Last link of a robot arm: it swings ±90° in the wrist's fork and carries the tool plate. One per robot, 30 a year.

From the wrist's axis: the fork's slot is 16 mm wide and goes 13 mm behind the axis, between cheeks of 34 mm radius. The shaft is 12 mm, with a 4 × 4 × 14 mm key sunk 2.5 mm into it; it must not creep along its axis. The tool plate, 44 mm square, has its back at 72 mm. A spigot of 28.96 mm stands 8 mm out of that back, with two M3 threads in its end, 11.5 mm to either side of the middle, in line with the wrist's axis. The plate's front must stay free for tools.

The tool weighs 2 kg; the drive can give 8 N m at peak. Rain and knocks.

The key decides the material. 8 N m at 6 mm radius is 1.3 kN, on about 10 × 1.5 mm of keyway side: some 90 MPa, with shocks on top. I take 7075.

It starts as a turned bar. The neck is 32 mm across and begins 38 mm from the axis, 4 mm clear of the cheeks. Its end is bored 29 mm for the plate's spigot. The rest is turned to 28 mm, then milled to a tongue 25 mm wide and 15.6 mm thick, which leaves 0.2 mm on each side in the slot. The round end has a 12.5 mm radius, so it clears the slot's back by 0.5 mm.

The plate's screws go in from behind, through 6 mm recesses that pass beside the tongue, so nothing shows on the tool's side. An M3 set screw keeps the tongue from sliding on its shaft.

The model, in build123d:

```python
"""Wrist tongue. Keyed to the wrist shaft, which lies along z; the neck runs along y."""

from build123d import *

UPPER_BEARING = (12, 21, 5)
WRIST_HUB_D = UPPER_BEARING[0]
WRIST_KEY = (4, 14, 2.5)
TONGUE_W, TONGUE_T, NECK_D, NECK_Y = 25, 15.6, 32, 38
TOOL_Y = 75
PLATE_T = 3
PLATE_SPIGOT, PLATE_SCREW_R, PLATE_SCREW_Y = (29, 8), 11.5, 54
CLEAR = {2: 2.4, 2.5: 2.9, 3: 3.4, 4: 4.5, 5: 5.5, 6: 6.6, 8: 9}
UP = (Align.CENTER, Align.CENTER, Align.MIN)


def outline(*corners, plane=Plane.XY):
    """A closed sketch through (u, v), or (u, v, c) for a corner with a chamfer c, or with a radius -c."""
    points = []
    for k, corner in enumerate(corners):
        here = Vector(corner[:2])
        if len(corner) > 2 and corner[2] > 0:
            points += [here + (Vector(corners[n % len(corners)][:2]) - here).normalized() * corner[2] for n in (k - 1, k + 1)]
        else:
            points.append(here)
    with BuildSketch() as sketch:
        with BuildLine():
            Polyline(*points, close=True)
        make_face()
        for corner in corners:
            if len(corner) > 2 and corner[2] < 0:
                fillet(sketch.vertices().sort_by_distance(Vector(corner[:2]))[0], -corner[2])
    return plane * sketch.sketch


def rod(d, low, high, at=((0, 0),), plane=Plane.XY, mode=Mode.ADD):
    """Cylinders on a plane's points, from low to high along its normal."""
    with Locations(*[plane.location * Pos(*point, low) for point in at]):
        Cylinder(d / 2, high - low, align=UP, mode=mode)


def bore(d, low, high, at=((0, 0),), plane=Plane.XY):
    rod(d, low, high, at, plane, Mode.SUBTRACT)


def block(x, y, z, mode=Mode.ADD):
    """A box between (low, high) on each axis."""
    with Locations((min(x), min(y), min(z))):
        Box(*(abs(b - a) for a, b in (x, y, z)), align=Align.MIN, mode=mode)


def keyway(key, shaft_d, low, high):
    block((0, keyway_top(key, shaft_d)), (-key[0] / 2, key[0] / 2), (low, high), Mode.SUBTRACT)


def keyway_top(key, shaft_d):
    return shaft_d / 2 + key[0] - key[2] + 0.3


PLATE_SCREWS = [(0, -PLATE_SCREW_R), (0, PLATE_SCREW_R)]
NECK_END = TOOL_Y - PLATE_T
NECK_EDGE = 2

with BuildPart() as tongue:
    block((-TONGUE_W / 2, TONGUE_W / 2), (0, NECK_Y), (-TONGUE_T / 2, TONGUE_T / 2))
    rod(TONGUE_W, -TONGUE_T / 2, TONGUE_T / 2)
    rod(NECK_D - 2 * NECK_EDGE, -NECK_Y, TONGUE_W, plane=Plane.XZ, mode=Mode.INTERSECT)
    floor = NECK_END - PLATE_SPIGOT[1]
    revolve(outline((0, NECK_Y), (NECK_D / 2, NECK_Y, -NECK_EDGE), (NECK_D / 2, NECK_END), (PLATE_SPIGOT[0] / 2, NECK_END, 0.3), (PLATE_SPIGOT[0] / 2, floor - 0.2), (0, floor - 0.2)), Axis.Y)
    bore(WRIST_HUB_D, -TONGUE_T, TONGUE_T)
    with Locations(Rot(0, 0, 90)):
        keyway(WRIST_KEY, WRIST_HUB_D, -TONGUE_T, TONGUE_T)
    bore(3, 0, TONGUE_W, plane=Plane.YZ)  # for the set screw
    bore(CLEAR[3], -floor, -NECK_Y, PLATE_SCREWS, Plane.XZ)
    bore(6, -PLATE_SCREW_Y, -NECK_Y, PLATE_SCREWS, Plane.XZ)

result = tongue.part
```
